Behind each eye of a toy dinosaur a small lamp sits on a circuit board, and its light should go forward into the lens, not into the rest of the head. We need the piece that does this: two a toy, 120,000 a year. The board is 46 mm long and 8 wide, with the lamp at its centre and 2.7 mm holes 19.5 mm to either side.

The lens's two flat ears, 5.6 mm wide, lie in front, over the same holes, and 2.3 mm screws pass through the whole stack. The lens is hollow, about 27 x 19 mm inside, and its dome peaks 21 mm in front of the board. There is no load but the screws' clamping.

White ABS reflects well without paint and moulds cheaply, so the cup is its own reflector. It is a short tube on a flat bar, and both draw straight out of an open-and-shut mould.

The tube is 11 mm high. That takes it well into the lens, yet leaves 10 mm to the dome for the light to spread. It is 13 mm wide inside at the board, narrows slightly toward the front so that the core pulls out, and has a 1.2 mm wall. At 15.4 mm outside it clears the lens's 19 mm hollow.

The bar is 5.6 mm wide like the lens's ears and 1.4 mm thick, with 2.5 mm holes 39 mm apart. The screws clamp it between lens and board, so the cup needs no fixing of its own. The board is narrower than the tube, so a little light escapes beside it into the head. I accept that.

The part in CadQuery (millimetres):

```python
"""Eye cup. White reflector behind a lens; it stands on the eye board."""

import cadquery as cq

CLEAR_D = 2.5
EYE_EARS = 19.5
EAR_T = 1.4
CUP_MOUTH, CUP_H = 6.5, 11

cup = (
    cq.Workplane("XY")
    .slot2D(2 * EYE_EARS + 5.6, 5.6)
    .pushPoints([(EYE_EARS, 0), (-EYE_EARS, 0)])
    .circle(CLEAR_D / 2)
    .extrude(EAR_T)
    .union(cq.Workplane(obj=cq.Solid.makeCone(CUP_MOUTH + 1.2, CUP_MOUTH + 0.9, CUP_H)))
    .cut(cq.Workplane(obj=cq.Solid.makeCone(CUP_MOUTH, CUP_MOUTH - 0.3, CUP_H)))
)

result = cup
```
